Design a stand-off that holds a part 135 mm away from the face it is screwed to. Seven go into each measuring machine, so 140 a year.

Six stand out level from an aluminium casting and carry two plastic shrouds, each under 3 kg on three posts: about 10 N at each outer end. The casting has M6 threads 11.5 mm deep in spot faces of 20 mm. The shrouds' screws are M6 with 9 mm of thread.

The seventh stands upright on a steel plate with an M6 thread 12 mm deep. It carries a rubber buffer with an M6 stud 10 mm long. A 52 kg weight may rest on that buffer during service, which is 510 N. The posts are fitted in places where a spanner has no room to swing, and six of them ride on a moving carriage.

One post serves all seven places, since both hosts have M6 threads and both loads are small. It is turned from 18 mm aluminium bar, because six of them ride on a moving carriage.

The stud is part of the post and 10 mm long, so it bottoms in neither hole. A 2 mm relief at its root lets the shoulder seat flat. The 18 mm shoulder fits the 20 mm spot face and takes the bending: 10 N x 135 mm over a 9 mm lever pulls the stud with only 150 N. At its weakest section, the cross hole, the resting weight presses the bar with 510 / 179 = 3 MPa.

The outer end is tapped M6, 13 mm deep, which takes both the 9 mm screw and the 10 mm stud. A cross hole of 4.2 mm, 10 mm above the seat, takes a tommy bar where a spanner can't turn.

The part in FreeCAD (millimetres):

```python
"""Long post."""

import FreeCAD as App
import Part
from FreeCAD import Vector

UP, RIGHT = Vector(0, 0, 1), Vector(1, 0, 0)
PITCH = 1
POST_D, STUD = 18, 10
LONG_POST = 135


def drilled(point, face, d, depth):
    """A through hole into the face that looks along face."""
    return Part.makeCylinder(d / 2, depth + 2, point + face, -face)


def tapped(point, size, depth):
    """A blind tapped hole, down from point; it ends in the drill's point."""
    core = size - PITCH
    pilot = depth + 2.5 * PITCH
    tip = 0.3 * core
    thread = Part.makeCylinder(size / 2, depth, point - UP * depth)
    drill = Part.makeCylinder(core / 2, pilot - depth, point - UP * pilot)
    drill_point = Part.makeCone(0, core / 2, tip, point - UP * (pilot + tip))
    return thread.multiFuse([drill, drill_point]).removeSplitter()


def stud_root(size):
    return size - 1.4 * PITCH


def studded(d, length, size=6):
    """A round piece that stands on z = 0 with a stud below."""
    root, end = stud_root(size), -STUD
    thread_start = end + (size - root) / 2
    body = Part.makeCylinder(d / 2, length - 0.5)
    return body.multiFuse([
        Part.makeCone(d / 2, (d - 1) / 2, 0.5, Vector(0, 0, length - 0.5)),
        Part.makeCylinder(root / 2, 2, Vector(0, 0, -2)),
        Part.makeCylinder(size / 2, -2 - thread_start, Vector(0, 0, thread_start)),
        Part.makeCone(root / 2, size / 2, thread_start - end, Vector(0, 0, end)),
    ]).removeSplitter()


length = LONG_POST
size = 6

piece = studded(POST_D, length, size)
piece = piece.cut(tapped(Vector(0, 0, length), 6, 13))
piece = piece.cut(drilled(Vector(POST_D / 2, 0, 10), RIGHT, 4.2, POST_D))  # for a tommy bar

result = piece.removeSplitter()
Part.show(result)
```
